- Fixed foot of a palletizing robot. It carries the waist reducer and lets the cables in. 200 a year, dusty sites.
- Datum: waist axis, underside z = 0.
- Pedestal: eight M16 at (±110, ±195) and (±195, ±110); 12 mm dowels at (0, ±190).
- Reducer: stands at z = 104 on a 100 mm pilot, with twelve M12 from below on a 170 circle, 8 and 24° to either side of 60, 180 and 300°, and a 12 mm dowel at (85, 0). Its 245 mm case turns; a 292 mm flange turns above z = 126, and the turret's 308 mm skirt above z = 152.
- Cable tube: 60 mm, on the axis; its 92 mm flange seats upward at z = 78, four M5 on a 77 circle.
- Covers: at y = −202 and x = 202, centred at z = 74, four M5 at 124 x 60; 103 x 50 clear inside, centred at z = 62, for the socket nuts and the encoder board.
- Floor plate: 318 mm, twelve M4 on a 300 circle, sunk with its screw heads.
- Small things: old grease comes down from the reducer through an 8 mm hole at radius 57, 100° from +x, and leaves by a plugged hole in the side; an 8 mm pin through the turret sets the waist's zero at (100, 135); M6 threads from below take a cable clip at (−24, −90), z = 44, and the earth screw at (−80, −84), z = 60.
- Tilt 4 kN m, 8 in a stop. A turning 36 mm pin at radius 178, from z = 126 up, strikes with 20 kN through 25 mm buffers just past ±160°. In a runaway it bends, from about 45 kN, and its stop must outlast it.

The base joins a square bolt pattern to a round reducer, with a cable room between, so it is one sand casting in ductile iron round a single core.

The roof over the room is 32 mm thick, with 20 left under the sunk M12 heads. In a stop the worst screw pulls 2 x 8,000 / (12 x 0.085) = 15.7 kN. A 256 mm well leaves 5.5 mm round the turning case, and its rim ends at z = 122, 4 mm under the turning flange.

The foot is 28 mm thick. Two ribs about 18 mm thick in each corner stand between the foot screws and tie them to the drum.

The stop lug is cast on and milled to 26 mm. The 20 kN acts 21 mm above its root: 424 N m on about 4,660 mm³ gives 90 MPa. At the 45 kN that starts to bend the pin in a runaway it is 945 N m and 203 MPa, under the 250 MPa at which a 400-15 iron yields. But the turret holds the pin about 60 mm above the buffers' middle, and as the pin bends it leans on the lug's upper edge, 44 mm above the root. With only 37 mm of lever left, it takes 45 x 60 / 37 = 73 kN to bend it further: 3,210 N m, which is 459 MPa even with the whole root yielding, and a 400-15 iron breaks at 400. So the lug as drawn doesn't outlast the pin. It must be cast and milled 6 mm thicker, to 32 mm, and the base cast in 500-7 iron: the root then bears 303 MPa, and that iron breaks at 450 or more. At ±160° the pin still clears the buffers by 1.9 mm. The lug is checked for cracks whenever the pin is renewed. One M8 thread right through it takes both buffers.

Pilot, dowel hole and well are machined from above in one set-up, so the reducer finds pilot and dowel together.

The model, in CadQuery:

```python
"""Base."""

import math
import cadquery as cq

PITCH = {4: 0.7, 5: 0.8, 6: 1.0}
CLEARANCE = {12: 13.5, 16: 17.5}  # ISO 273, medium
HEAD = {12: (18, 10)}  # ISO 4762: head, key
DRAFT = 1.5  # of all sand castings
SLOPE = math.tan(math.radians(DRAFT))
LEAD_IN = 0.8  # chamfer at the mouth of each seat
PLAY = 0.05  # a spigot is this much under its bore


def polar(r, angle):
    return (r * math.cos(math.radians(angle)), r * math.sin(math.radians(angle)))


def ring(d, count, start=0.0):
    return [polar(d / 2, start + 360 * k / count) for k in range(count)]


def grid(xs, ys):
    return [(x, y) for x in xs for y in ys]


def both(size):
    return (-size, size)


def above(z, x=0.0, y=0.0):
    return cq.Plane(origin=(x, y, z), xDir=(1, 0, 0), normal=(0, 0, 1))


def below(z, x=0.0, y=0.0):
    return cq.Plane(origin=(x, y, z), xDir=(1, 0, 0), normal=(0, 0, -1))


def facing(way, origin):
    """A face that looks along way; its x is the piece's X, or Y if it looks along X."""
    return cq.Plane(origin=origin, xDir=(0, 1, 0) if way[0] else (1, 0, 0), normal=way)


def cutters(face, spots, profile):
    """Hole cutters at the spots of a face, turned from (diameter, z), from the mouth down to the floor."""
    cutter = (
        cq.Workplane("XZ")
        .polyline([(0, 0)] + [(d / 2, z) for d, z in profile])
        .close()
        .revolve(360, (0, 0, 0), (0, 1, 0))
        .val()
    )
    return cq.Workplane(face).pushPoints(spots).eachpoint(lambda spot: cutter.moved(spot), True)


def tap_drill(d):
    return round(d - PITCH[d] + 0.01, 1)


def tapped(face, spots, d, depth):
    """A blind thread's core hole goes three pitches deeper."""
    core, drill_depth = tap_drill(d), depth + 3 * PITCH[d]
    return cutters(face, spots, [(d, 0), (d, -depth), (core, -depth), (core, -drill_depth), (0, -drill_depth)])


def blind(face, spots, d, depth):
    return cutters(face, spots, [(d, 0), (d, -depth), (0, -depth - 0.3 * d)])


def counterbored(face, spots, d, depth, head, sink):
    return cutters(face, spots, [(head, 0), (head, -sink), (d, -sink), (d, -depth), (0, -depth)])


def bored(face, d, depth, spots=((0, 0),)):
    """An H7 seat with a lead-in."""
    return cutters(face, spots, [(d + 2 * LEAD_IN, 0), (d, -LEAD_IN), (d, -depth), (0, -depth)])


def milled(face, d, depth, spots=((0, 0),)):
    return cutters(face, spots, [(d, 0), (d, -depth), (0, -depth)])


CENTRE = [(0, 0)]
SMALL_BUFFER_STUD = 8
ZERO_PIN = 8
WAIST_PILOT = 100
WAIST_BOLTS = [polar(85, post + turn) for post in (60, 180, 300) for turn in (-24, -8, 8, 24)]
DOWEL = (12, 24)  # diameter, length; one clocks the reducer, and takes in shear what a crash asks beyond the screws' friction
WAIST_DOWEL = [polar(85, 0)]
OUTLET_ANGLE, OUTLET_D, PLUG = 100, 8, (12, 12)  # old grease leaves the reducer through its standing face, and the base through a plugged hole in its side
WAIST_OUTLET_R, PLUG_DRILL = 57, 10.2
BASE_W, BASE_CORNER, BASE_FOOT_T, BASE_D, BASE_H = 436, 40, 28, 384, 122
BASE_ROOM_D, BASE_ROOM_H, WELL_D, WELL_Z = 278, 72, 256, 104
BASE_RIB_T, BASE_RIB_ANGLES, BASE_RIB_R = 18, (37, 53), 266
PORT_OUT = 202
PORT_W = 140
PORT_Z = 74
PORT_HOLE_W, PORT_HOLE_H, PORT_HOLE_Z = 108, 56, 62
BASE_BOLT_SPOTS = grid(both(110), both(195)) + grid(both(195), both(110))
TUBE_D = 60
TUBE_FLANGE_D = 92
TUBE_SEAT_Z = 78
NEAR_PORT, REAR_PORT = facing((0, -1, 0), (0, -PORT_OUT, PORT_Z)), facing((1, 0, 0), (PORT_OUT, 0, PORT_Z))
PORT_SPOTS = grid(both(62), both(30))
GASKET_T = 1
STOP_R = 178
STOP_LUG = (158, 200, 13, 46)
STOP_Z = BASE_H + STOP_LUG[3] / 2
BASE_DOWEL_SPOTS = grid([0], both(190))
FLOOR_D, FLOOR_T, FLOOR_SPOTS = 318, 3, ring(300, 12, 15)  # the plate that shuts the base from below
FLOOR_SEAT_DEPTH = FLOOR_T + GASKET_T + 2.5
J1_ZERO_AT = (100, 135)
CLIP_FACE = cq.Plane(origin=(-24, -90, 44), xDir=(-1, 0, 0), normal=(0, 0, -1))
EARTH_AT, EARTH_Z, EARTH_SEAT_DEPTH = (-80, -84), 58, 2
OUTLET_FACE = cq.Plane(
    origin=(*polar(BASE_D / 2 - 2, OUTLET_ANGLE), 89), xDir=(0, 0, 1), normal=(*polar(1, OUTLET_ANGLE), 0)
)


def outline(points, r):
    """A polygon with rounded corners."""
    return cq.Sketch().face(cq.Wire.makePolygon(points, close=True)).vertices().fillet(r)


def oblong(x0, x1, y0, y1, r):
    return outline([(x0, y0), (x1, y0), (x1, y1), (x0, y1)], r)


def half_slab(sketch, half, z=0.0):
    """One side of a casting: the outline drawn from the parting with draft."""
    return cq.Workplane(above(z)).placeSketch(sketch).extrude(half, taper=DRAFT)


def boss(face, r, depth):
    """A drafted round boss whose top is the face."""
    return cq.Workplane(
        obj=cq.Solid.makeCone(r + depth * SLOPE, r, depth, face.origin - face.zDir * depth, face.zDir)
    )


def base_skin():
    half, cut = BASE_W / 2, BASE_W / 2 - BASE_CORNER
    foot = [(half, -cut), (half, cut), (cut, half), (-cut, half), (-half, cut), (-half, -cut), (-cut, -half), (cut, -half)]
    skin = (
        half_slab(outline(foot, 20), BASE_FOOT_T)
        .faces(">Z")
        .edges()
        .fillet(4)
        .union(boss(above(BASE_H), BASE_D / 2 - 3, BASE_H - 10))
    )
    skin = (
        skin.edges("%CIRCLE")
        .filter(lambda e: e.radius() > 150 and abs(e.Center().z - BASE_FOOT_T) < 0.1)
        .fillet(6)
    )

    roof = cq.Plane(origin=(BASE_RIB_R, 0, BASE_FOOT_T + 4), xDir=(0, 1, 0), normal=(1, 0, 1.03))
    rib = half_slab(
        oblong(160, BASE_RIB_R, -BASE_RIB_T / 2 - 2, BASE_RIB_T / 2 + 2, 8), BASE_H - 4
    ).cut(cq.Workplane(roof).rect(400, 400).extrude(200))
    for angle in BASE_RIB_ANGLES:
        for quarter in range(4):
            skin = skin.union(rib.rotate((0, 0, 0), (0, 0, 1), angle + 90 * quarter))

    port = half_slab(oblong(150, PORT_OUT + 5, -PORT_W / 2 - 5, PORT_W / 2 + 5, 6), BASE_H - 4)
    for angle in (0, -90):
        skin = skin.union(port.rotate((0, 0, 0), (0, 0, 1), angle))

    lug = half_slab(oblong(*STOP_LUG[:2], *both(STOP_LUG[2] + 4), 2), STOP_LUG[3] + 10, BASE_H - 10)
    return skin.union(lug)


def base_room():
    room = (
        boss(above(BASE_ROOM_H), BASE_ROOM_D / 2, BASE_ROOM_H + 1)
        .edges(">Z")
        .fillet(10)
        .cut(boss(CLIP_FACE, 13, 40))
        .cut(boss(below(EARTH_Z, *EARTH_AT), 9, 18))
    )
    low = PORT_HOLE_Z - PORT_Z - PORT_HOLE_H / 2
    for port in (NEAR_PORT, REAR_PORT):
        hole = oblong(-PORT_HOLE_W / 2, PORT_HOLE_W / 2, low, low + PORT_HOLE_H, 8)
        room = room.union(cq.Workplane(port).placeSketch(hole).extrude(-74))
        room = room.union(
            cq.Workplane(port)
            .center(0, (BASE_FOOT_T + BASE_H) / 2 - PORT_Z)
            .rect(PORT_W + 14, BASE_H - BASE_FOOT_T)
            .extrude(20)
        )
    return room


stop_flanks = (
    cq.Workplane(above(BASE_H + 2))
    .pushPoints([((STOP_LUG[0] + STOP_LUG[1]) / 2, s * 1.5 * STOP_LUG[2]) for s in both(1)])
    .rect(STOP_LUG[1] - STOP_LUG[0] + 2, STOP_LUG[2])
    .extrude(STOP_LUG[3] - 2)
)

base = base_skin().cut(base_room()).cut(stop_flanks)

for holes in (
    # the reducer's well and the feet
    milled(above(BASE_H), WELL_D, BASE_H - WELL_Z),
    counterbored(above(BASE_FOOT_T), BASE_BOLT_SPOTS, CLEARANCE[16], BASE_FOOT_T, 30, 2),
    counterbored(below(BASE_ROOM_H), WAIST_BOLTS, CLEARANCE[12], WELL_Z - BASE_ROOM_H, HEAD[12][0] + 2, 12),
    bored(above(WELL_Z), WAIST_PILOT, 6),
    # the cable tube
    milled(below(BASE_ROOM_H), TUBE_FLANGE_D + 2, TUBE_SEAT_Z - BASE_ROOM_H),
    bored(below(TUBE_SEAT_Z), TUBE_D, WELL_Z - TUBE_SEAT_Z),
    tapped(below(TUBE_SEAT_Z), ring(77, 4, 45), 5, 10),
    # ports, stop, clip and earth
    tapped(NEAR_PORT, PORT_SPOTS, 5, 10),
    tapped(REAR_PORT, PORT_SPOTS, 5, 10),
    milled(facing((0, -1, 0), (STOP_R + 1, -STOP_LUG[2], STOP_Z)), SMALL_BUFFER_STUD, 2 * STOP_LUG[2]),
    tapped(CLIP_FACE, CENTRE, 6, 12),
    milled(below(EARTH_Z, *EARTH_AT), 20, EARTH_SEAT_DEPTH),
    tapped(below(EARTH_Z + EARTH_SEAT_DEPTH, *EARTH_AT), CENTRE, 6, 12),
    # the floor plate and the dowels
    milled(below(0), FLOOR_D + 2, FLOOR_SEAT_DEPTH),
    tapped(below(FLOOR_SEAT_DEPTH), FLOOR_SPOTS, 4, 9),
    bored(below(0), DOWEL[0] + PLAY, 14, BASE_DOWEL_SPOTS),
    bored(above(WELL_Z), DOWEL[0], DOWEL[1] / 2, WAIST_DOWEL),
    # the grease outlet and its plug
    blind(above(WELL_Z), [polar(WAIST_OUTLET_R, OUTLET_ANGLE)], OUTLET_D, 16),
    blind(OUTLET_FACE, CENTRE, PLUG_DRILL, BASE_D / 2 - 2 - WAIST_OUTLET_R),
    milled(OUTLET_FACE, PLUG[0], PLUG[1] + 4),
    bored(above(BASE_H), ZERO_PIN, 14, [J1_ZERO_AT]),
):
    base = base.cut(holes)

result = base
```
